We need the cover that gives the left hindquarter of a 620 g walking toy puppy its accent colour. It lies on the white torso, whose skin is supplied as a surface and ends at x 70.

Datum: the dog's middle plane at floor level, x aft, y up, z to the left, in mm.

- Torso: holes 3.1 across at (26, 84) and (52, 94). At (40, 45) a round pad, 5.6 across, lies at z 29.2, with a pilot hole for a 2.6 × 8 tapping screw.
- Leg: it swings about (44, 65.5) in a round recess, 22 in radius at z 31.2 and opening outward at 20 degrees. Leave that recess free, but for a screw's head over the pad, where the leg stays outside z 34.5. The leg hides what lies at its floor.
- Tail: a hole 23.2 across on the middle plane, centred at y 74.2.
- The right cover meets this one at z 0; the collar ends at x 3.

Hands squeeze it with 50 N. It must come off for repair. Yearly need: 100,000.

The accent colour must stay off the white torso, so the cover is moulded in ABS and sprayed before assembly. It parts at the middle plane and pulls straight out to the side.

Its inside follows the torso's skin with a gap of 0.15 mm, so a squeeze soon bears on the torso and does not bend the cover far. Two pegs, 2.8 mm across at the tip, enter the 3.1 mm holes and stop it from shifting.

One screw holds it, because the cover has to come off again. The screw passes through a foot that reaches down to the pad at z 29.2 and is cut off at z 31.2, leaving 2 mm under the head. That puts the head at the floor of the leg's recess, out of sight. The head is 2.2 mm high and ends at z 33.4, which leaves 1.1 mm to the leg.

The opening round the hip is 0.3 mm larger in radius than the torso's recess, so a small misplacement leaves no lip in the leg's way. The front edge is wavy and bevelled, and a shallow dent marks the flank.

The part in CadQuery (millimetres):

```python
"""Left rump."""

import math
import cadquery as cq

HIP = (44, 65.5)
TAIL_PIVOT = (63.5, 75)
DRAFT, PLAY = 1, 0.1
BOSS_R = 2.8
CLEAR_R = 1.4
RECESS_R = 2.75
TORSO_ROWS = [(-64, 66, 66, 66, 0, 2, 2), (-64, 58, 66, 77, 11, 2.2, 2.2), (-55.5, 35, 63, 92.5, 24.5, 2.5, 2.6), (-36, 20.5, 65, 109.5, 35, 2.8, 3.3), (-14, 23, 67, 115, 34.5, 2.8, 3.3), (8, 22, 58, 97.5, 35.5, 2.7, 2.6), (30, 25.5, 65, 105.5, 34, 2.5, 2.6), (54, 36, 68.5, 103.5, 37, 2.5, 2.7), (70, 51.5, 72.5, 87, 24.5, 2.2, 2.2), (70, 72.5, 72.5, 72.5, 0, 2, 2)]
RUMP_ROWS = [(6, 20.5, 61, 107.5, 38.5, 2.6, 2.6), (18, 20.5, 61, 105, 37.5, 2.6, 2.6), (36, 25, 65, 108.5, 39, 2.6, 2.6), (57, 35.5, 68.5, 104, 41, 2.5, 2.7), (73, 48.5, 73, 86.5, 26.5, 2.2, 2.2), (73, 73, 73, 73, 0, 2, 2)]
COVER_GAP = 0.15
RUMP_EDGE = [(0, 32), (20, 32), (35, 29), (52, 23), (70, 16), (86, 11.5), (100, 12.5), (116, 16), (132, 17.5), (150, 16), (165, 14.5), (180, 14)]  # (degrees up from the belly, x)
RUMP_AXIS, RUMP_BEVEL = 63, 1.3
RUMP_DENT, RUMP_DENT_DEPTH = [(53.5, 97.5), (58, 89), (67, 71), (67.5, 80), (61.5, 91)], 1.1
RUMP_PEGS = [(26, 84), (52, 94)]
PEG_R = 1.5
RUMP_SCREW, RUMP_SCREW_PAD = (40, 45), 29.2  # behind the thigh
HIP_SOCKET = (22, 31.2)  # radius and floor
TAIL_HOLE_R = 11.6


def slope(degrees):
    return math.tan(math.radians(degrees))


def halving(holds, low, high):
    """The value up to which the test holds."""
    for _ in range(24):
        low, high = ((low + high) / 2, high) if holds((low + high) / 2) else (low, (low + high) / 2)
    return low


def blend(rows, t):
    """The row at t, from 0 to 1, on the cubic curve that the rows steer."""
    spans = len(rows) - 3
    knots = [0] * 3 + [k / spans for k in range(spans + 1)] + [1] * 3
    first = min(max(int(t * spans), 0), spans - 1)
    near = list(rows[first:first + 4])
    for step in (1, 2, 3):
        for j in range(3, step - 1, -1):
            share = (t - knots[first + j]) / (knots[first + j + 4 - step] - knots[first + j])
            near[j] = [p + share * (q - p) for p, q in zip(near[j - 1], near[j])]
    return near[3]


def loop(points):
    """A smooth closed edge through the points."""
    return cq.Edge.makeSpline(points, periodic=True, parameters=list(range(len(points) + 1)))


class Skin:
    """A smooth body along X, through oval sections (x, low, widest, high, half width, fullness below, fullness above)."""

    def __init__(self, rows, sections=30):
        self.rows, self.sections = rows, sections

    def row(self, t):
        return blend(self.rows, t)

    def spot(self, t, angle):
        x, low, widest, high, half, n_low, n_high = self.row(t)
        c, s, r = math.cos(angle), math.sin(angle), 1.0
        n = n_high if c > 0 else n_low
        for _ in range(5):
            r -= (abs(r * c) ** n + (r * s) ** 2 - 1) / (n * abs(r * c) ** n / r + 2 * r * s * s)
        return cq.Vector(x, widest + r * c * (high - widest if c > 0 else widest - low), r * s * half)

    def normal(self, t, angle, step=1e-4):
        return (self.spot(t, angle + step) - self.spot(t, angle - step)).cross(self.spot(t + step, angle) - self.spot(t - step, angle)).normalized()

    def stations(self):
        """Where the sections lie: evenly along the skin, closer where it turns."""
        fine = [k / 400 for k in range(401) if 2 * self.row(k / 400)[4] > 1]
        quarters = [k * math.pi / 2 for k in range(4)]
        steps = [sum((self.spot(b, q) - self.spot(a, q)).Length + 12 * (self.normal(b, q) - self.normal(a, q)).Length for q in quarters) for a, b in zip(fine, fine[1:])]
        run = [0]
        for step in steps:
            run.append(run[-1] + step)
        places = []
        for k in range(self.sections):
            mark = run[-1] * k / (self.sections - 1)
            i = min(sum(r <= mark for r in run), len(steps)) - 1
            places.append(fine[i] + (fine[i + 1] - fine[i]) * (mark - run[i]) / steps[i])
        return places

    def body(self, depth=0.0, seam=-90):
        """The solid that lies this deep under the skin."""
        wires, count = [], 24
        stations = self.stations()
        angles = [math.radians(seam + 360 * k / count) for k in range(count)]
        for t in stations:
            ring = [self.spot(t, a) - self.normal(t, a) * depth for a in angles]
            if t in (stations[0], stations[-1]):
                middle = sum(p.x for p in ring) / count
                ring = [cq.Vector(middle, p.y, p.z) for p in ring]
            wires.append(cq.Wire.assembleEdges([loop(ring)]))
        return cq.Solid.makeLoft(wires)

    def level(self, p):
        """Under 1 inside the skin, and over 1 outside."""
        x, low, widest, high, half, n_low, n_high = self.row(halving(lambda t: self.row(t)[0] < p.x, 0.001, 0.999))
        across = abs((p.y - widest) / (high - widest if p.y > widest else widest - low)) ** (n_high if p.y > widest else n_low)
        return across + (p.z / half) ** 2

    def hit(self, start, way):
        """Where a line from inside meets the skin."""
        return start + way * halving(lambda s: self.level(start + way * s) < 1, 0, 70)


def grown(ring, by):
    """The points of a closed outline, moved outward."""
    turn = math.copysign(1, sum(a[0] * b[1] - b[0] * a[1] for a, b in zip(ring, [*ring[1:], ring[0]])))
    out = []
    for a, b, c in zip([ring[-1], *ring], ring, [*ring[1:], ring[0]]):
        p, q = (cq.Vector(n[1] - m[1], m[0] - n[0], 0).normalized() * turn for m, n in ((a, b), (b, c)))
        move = (p + q) * (by / (1 + p.dot(q)))
        out.append((b[0] + move.x, b[1] + move.y))
    return out


def prism(corners, z0, z1, draft=DRAFT):
    """The outline at z0, widening by the draft on its way to z1."""
    levels = ((corners, z0), (grown(corners, abs(z1 - z0) * slope(draft)), z1))
    wires = [cq.Wire.makePolygon([cq.Vector(x, y, z) for x, y in ring], close=True) for ring, z in levels]
    return cq.Workplane(obj=cq.Solid.makeLoft(wires, True))


def skirt(*rings):
    """A solid with straight sides from one ring of points to the next."""
    edges = [loop(ring) for ring in rings]
    ends = [cq.Face.makeFromWires(cq.Wire.assembleEdges([edge])) for edge in (edges[0], edges[-1])]
    sides = [cq.Face.makeRuledSurface(a, b) for a, b in zip(edges, edges[1:])]
    return cq.Solid.makeSolid(cq.Shell.makeShell([ends[0], *sides, ends[1]]))


def peg(centre, radius, z0, z1, draft=DRAFT):
    """A round post of this radius at z0, widening by the draft on its way up to z1."""
    length = z1 - z0
    return cq.Workplane(obj=cq.Solid.makeCone(radius, radius + length * slope(draft), length, cq.Vector(*centre, z0), cq.Vector(0, 0, 1)))


TORSO = Skin(TORSO_ROWS, sections=36)
RUMP = Skin(RUMP_ROWS, sections=24)
TAIL_HOLE = cq.Workplane("YZ", origin=(TAIL_PIVOT[0] - 2, TAIL_PIVOT[1] - 0.8, 0)).circle(TAIL_HOLE_R).extrude(22)


def cover_core():
    """A cover lies on the torso, and its pegs go into the torso's wall."""
    core = (
        cq.Workplane("XY", origin=(0, 0, -200))
        .box(400, 400, 200, centered=(True, True, False))
        .union(cq.Workplane(obj=TORSO.body(-COVER_GAP)))
        .cut(peg(RUMP_SCREW, BOSS_R - 1.5 * PLAY, RUMP_SCREW_PAD, 40))
    )
    for at in RUMP_PEGS:
        wall = TORSO.hit(cq.Vector(*at, 0), cq.Vector(0, 0, 1)).z
        core = core.cut(peg(at, PEG_R - 0.08, wall - 3, wall + 6))
    return core


def rump_bevel():
    """What lies behind the rump's wavy, bevelled front edge."""
    edge = [*RUMP_EDGE, *((360 - angle, x) for angle, x in RUMP_EDGE[-2:0:-1])]
    ways = [cq.Vector(0, -math.cos(math.radians(angle)), math.sin(math.radians(angle))) for angle, _ in edge]
    feet = [TORSO.hit(cq.Vector(x, RUMP_AXIS, 0), way) for (_, x), way in zip(edge, ways)]
    rings = [[foot + way * out + cq.Vector(RUMP_BEVEL * out, 0, 0) for foot, way in zip(feet, ways)] for out in (-2, 9)]
    ends = [[cq.Vector(x, p.y, p.z) for p in ring] for x, ring in zip((0, 90), rings)]
    return cq.Workplane(obj=skirt(ends[0], *rings, ends[1]))


def make_left_rump():
    """It is held by one screw, so that it comes off for repair."""
    radius, floor = HIP_SOCKET
    dent = prism(RUMP_DENT, 7, 45).cut(cq.Workplane(obj=RUMP.body(RUMP_DENT_DEPTH)))
    screw_hole = cq.Workplane("XY", origin=(*RUMP_SCREW, RUMP_SCREW_PAD - 1)).circle(CLEAR_R).extrude(40 - (RUMP_SCREW_PAD - 1))
    return (
        cq.Workplane(obj=RUMP.body())
        .intersect(rump_bevel())
        .cut(cover_core())
        .cut(TAIL_HOLE)
        .cut(peg(HIP, radius + 0.3, floor, floor + 12, 20))
        .cut(dent)
        .cut(peg(RUMP_SCREW, RECESS_R, floor, 45))
        .cut(screw_hole)
    )


result = make_left_rump()
```
